Hand lever for a carboy's tap. It hangs on a pin through a sprung stem and lifts it by bearing on a fixed flat face. Datum: the pin, valve shut.

- The flat face, 24.8 mm front to back and 22 mm across, is 7 mm below the pin. The lever must not load it when shut.
- Stem: 9 mm front to back, 7 mm across, up to 4.3 mm above the pin. It pulls down with 22 N, plus 5 N per mm of lift.
- Pin: 4 mm; 6 mm head, 1.2 mm high; 13.6 mm under the head. Its ends must not stand proud.
- Pressed by a finger towards the vessel behind: 3 to 4 mm of lift, a definite stop, and return on release.
- Swung forward: stays open by 1.5 to 3 mm.
- Lift never above 4.5 mm.
- A 50 N push on the finger pad must not break it.
- 121 °C steam; 20,000 a year.

The foot does the work, as a cam with three distances from the pin. Its underside is at 6.5 mm, which leaves 0.5 mm of play when shut. At 30° the round heel reaches 10.5 mm: 3.5 mm of lift. Swung 90° forward, the front face at 9.5 mm holds 2.5 mm. Between them the toe peaks at 11.05 mm, a lift of 4.05 mm, and the spring then snaps it over.

At 30° the slanted rear wall of the stem's slot lies flat on the stem and is the stop.

A 50 N push, 23.5 mm behind the strap, bends it with 1.2 N·m. The strap alone, 13 × 3.5 mm, would see 44 MPa, above PP's yield. A 4.5 mm rib behind it brings that to about 22 MPa, or 28 MPa for a push at the pad's tip. That is only just under the yield, near 30 MPa, so it goes to test.

It is moulded in PP, parted down the middle, with the pin hole along the pull and one slide for the slot. Both cheeks are sunk 1.2 mm for the pin's ends.

CAD program (build123d, mm):

```python
"""Lever."""

import math
from build123d import *

STEM_D = 9
PIN_HEAD = 6
PIN_D = 4
PIN_HEAD_H = 1.2
FOOT_W, FOOT_FRONT, FOOT_BACK, FOOT_UNDER, FOOT_TOP, HEEL_R, TOE_R, WINDOW_W = 16, 9.5, 12, 6.5, 8, 3, 1.2, 10.5
STRAP_W, STRAP_T, STRAP_X, STRAP_H, STRAP_R, STRAP_EDGE = 13, 3.5, -2.5, 30.5, 13, 0.8
PADDLE_X, PADDLE_L, PADDLE_W, PADDLE_BLEND = 17, 22, 26, 3
RIB_W, RIB_ROOT, RIB_BEND = 4.5, 6.5, 4
SLOT_W = 7.3
SLOT_TOP = 4.55
SLOT_BACK = 7.5
PRESS_ANGLE = 30
FIT = 0.1  # play round the pin: on the diameter in its hole, a side round its head
DRAFT = 1


def tan(angle):
    return math.tan(math.radians(angle))


def cos(angle):
    return math.cos(math.radians(angle))


def outline(*corners):
    """Adds a polygon to the open sketch; a third number rounds that corner."""
    with BuildSketch(mode=Mode.PRIVATE) as shape:
        Polygon(*[corner[:2] for corner in corners], align=None)
        for x, y, radius in (corner for corner in corners if any(corner[2:])):
            fillet(shape.vertices().sort_by_distance((x, y, 0))[0], radius)
    add(shape.sketch)


def lever_slot():
    """The room for the stem, open to the front and below. The rear wall's slant comes to lie on the stem, and is the stop."""
    knee, low = (STEM_D / 2 / cos(PRESS_ANGLE) - SLOT_BACK) / tan(PRESS_ANGLE), SLOT_TOP - 2 * FOOT_TOP
    with BuildPart() as slot:
        with BuildSketch(Plane.XY.offset(SLOT_TOP)):
            Rectangle(3 * FOOT_BACK, SLOT_W)
            with Locations((-STEM_D / 2, 0)):
                Rectangle(1.5 * FOOT_BACK, WINDOW_W, align=(Align.MAX, Align.CENTER))
        extrude(amount=low - SLOT_TOP, taper=-0.6 * DRAFT)
        with BuildSketch(Plane.XZ):
            outline((-2 * FOOT_BACK, SLOT_TOP), (SLOT_BACK - 0.15, SLOT_TOP), (SLOT_BACK, knee),
                    (SLOT_BACK + (knee - low) * tan(PRESS_ANGLE), low), (-2 * FOOT_BACK, low))
        extrude(amount=FOOT_W, both=True, mode=Mode.INTERSECT)
    return slot.part


with BuildPart() as lever:
    # Strap and oval paddle
    with BuildSketch(Plane.XZ):
        with BuildLine():
            FilletPolyline((STRAP_X, FOOT_TOP - 1), (STRAP_X, STRAP_H), (PADDLE_X + PADDLE_L, STRAP_H), radius=STRAP_R)
            offset(amount=STRAP_T / 2, kind=Kind.INTERSECTION)
        make_face()
    extrude(amount=PADDLE_W / 2 + 1, both=True, taper=DRAFT)
    with BuildSketch(Plane.XY.offset(SLOT_TOP + 1)) as plan:
        Rectangle(2 * PADDLE_X, STRAP_W)
        with Locations((PADDLE_X, 0)):
            Ellipse(PADDLE_L / 2, PADDLE_W / 2)
        fillet(plan.vertices().group_by(Axis.X)[1], PADDLE_BLEND)
    extrude(amount=2 * STRAP_H, mode=Mode.INTERSECT)
    fillet(lever.edges(Select.NEW), STRAP_EDGE)
    # Rib
    back, under = STRAP_X + STRAP_T / 2, STRAP_H - STRAP_T / 2
    with BuildSketch(Plane.XZ):
        outline((STRAP_X, FOOT_TOP - 1), (back + RIB_ROOT, FOOT_TOP - 1), (back + RIB_BEND, under - RIB_BEND, STRAP_R / 2),
                (PADDLE_X + RIB_W, under + 0.3), (PADDLE_X + RIB_W, STRAP_H), (STRAP_X, STRAP_H, STRAP_R))
    extrude(amount=RIB_W / 2, both=True, taper=DRAFT)
    # Foot: a cam that rocks on its round heel, or passes centre over its toe and rests on its front
    with BuildSketch(Plane.XZ):
        outline((-FOOT_FRONT, -FOOT_UNDER, TOE_R), (FOOT_BACK, -FOOT_UNDER, HEEL_R), (FOOT_BACK, FOOT_TOP, 1), (-FOOT_FRONT, FOOT_TOP, 0.6))
    extrude(amount=FOOT_W / 2, both=True, taper=DRAFT)
    add(lever_slot(), mode=Mode.SUBTRACT)
    with Locations(*[Plane((0, side * FOOT_W / 2, 0), z_dir=(0, side, 0)) for side in (1, -1)]):
        CounterBoreHole((PIN_D + FIT) / 2, PIN_HEAD / 2 + FIT, PIN_HEAD_H, FOOT_W / 2)

result = lever.part
```
